A round desk charger has a cup below and a shell above. This part fills the seam between them as a bright line and screens the cup's inside. Heights are from the cup's rim, radii from its axis.

- The rim is flat from radius 36.0 to 38.0 mm.
- Four bosses on radius 24, at 45 degrees to the cup's main axis, are 6.0 to 6.1 mm across and rise 1.0 above the rim. The shell's flat floor is screwed down on them and also holds this part.
- Two plugs below, within radius 17.9, must be reached by finger from above.
- A screw boss 5.5 across at radius 29 ends 6.0 below the rim; stay clear of it.
- Nothing may stand proud of the wall at radius 38.0.
- Handled and wiped often, indoors.
- 5,000 a year.

The seam is 1.0 mm high, so the part is 1 mm sheet. 304 stainless can be polished and needs no coating that wiping would wear.

A flat ring would close the seam, but a dish 5.5 mm deep makes the thin rim much stiffer. That depth leaves 0.5 mm over the screw boss. The wall leans about 32 degrees and the inside bends have a 2 mm radius, so one stroke draws it from a round blank; it is then pierced and trimmed.

The flange is 74 mm across. It rests on the inner millimetre of the rim and stays about 1 mm behind the outer wall, where knocks do not reach it. Four 6.4 mm holes centre the ring on the bosses with about 0.15 mm of play a side. The 36 mm opening just clears both plugs. As pierced, its edge could cut the fingers that reach through and chafe the plugs' leads, so it is deburred and rounded by 0.2 mm on both faces before the ring is fitted.

The part in CadQuery (millimetres):

```python
"""Charger ring. Z = 0 is the underside of the dish's floor, 5.5 below the cup's rim."""

from math import sqrt
import cadquery as cq

RING_D, RING_T, RING_DEPTH, RING_FLOOR_R, RING_MOUTH_R, RING_HOLE_D = 74, 1, 5.5, 29.5, 33, 36
RING_HOLE_EDGE = 0.2  # rounds the opening on both faces, for fingers and leads
CHARGER_SCREW_R, CHARGER_BOSS_D = 24, 6


def turn(*corners):
    """Revolves the outline (r, z) about Z; a third number rounds that corner."""
    points = [c[:2] for c in corners]
    outline = cq.Sketch().polygon(points + points[:1])
    for r, z, radius in [c for c in corners if len(c) == 3]:
        outline.reset().vertices(cq.selectors.NearestToPointSelector((r, z, 0))).fillet(radius)
    return cq.Workplane("XZ").placeSketch(outline.reset()).revolve(360, (0, 0, 0), (0, 1, 0))


def ring_surface(inner):
    """The corners of the dish's upper or lower face, from its floor to its flange."""
    lift = RING_T * inner
    shift = lift * (sqrt(RING_DEPTH**2 + (RING_MOUTH_R - RING_FLOOR_R) ** 2) - (RING_MOUTH_R - RING_FLOOR_R)) / RING_DEPTH
    return (RING_FLOOR_R - shift, lift, 3 - lift), (RING_MOUTH_R - shift, RING_DEPTH + lift, 2 + lift)


ring = turn(
    (RING_HOLE_D / 2, 0, RING_HOLE_EDGE),
    *ring_surface(False),
    (RING_D / 2, RING_DEPTH),
    (RING_D / 2, RING_DEPTH + RING_T),
    *ring_surface(True)[::-1],
    (RING_HOLE_D / 2, RING_T, RING_HOLE_EDGE),
)
holes = (
    cq.Workplane("XY")
    .polarArray(CHARGER_SCREW_R, 45, 360, 4)
    .circle((CHARGER_BOSS_D + 0.4) / 2)
    .extrude(RING_T + 0.5)
)

result = ring.cut(holes)
```
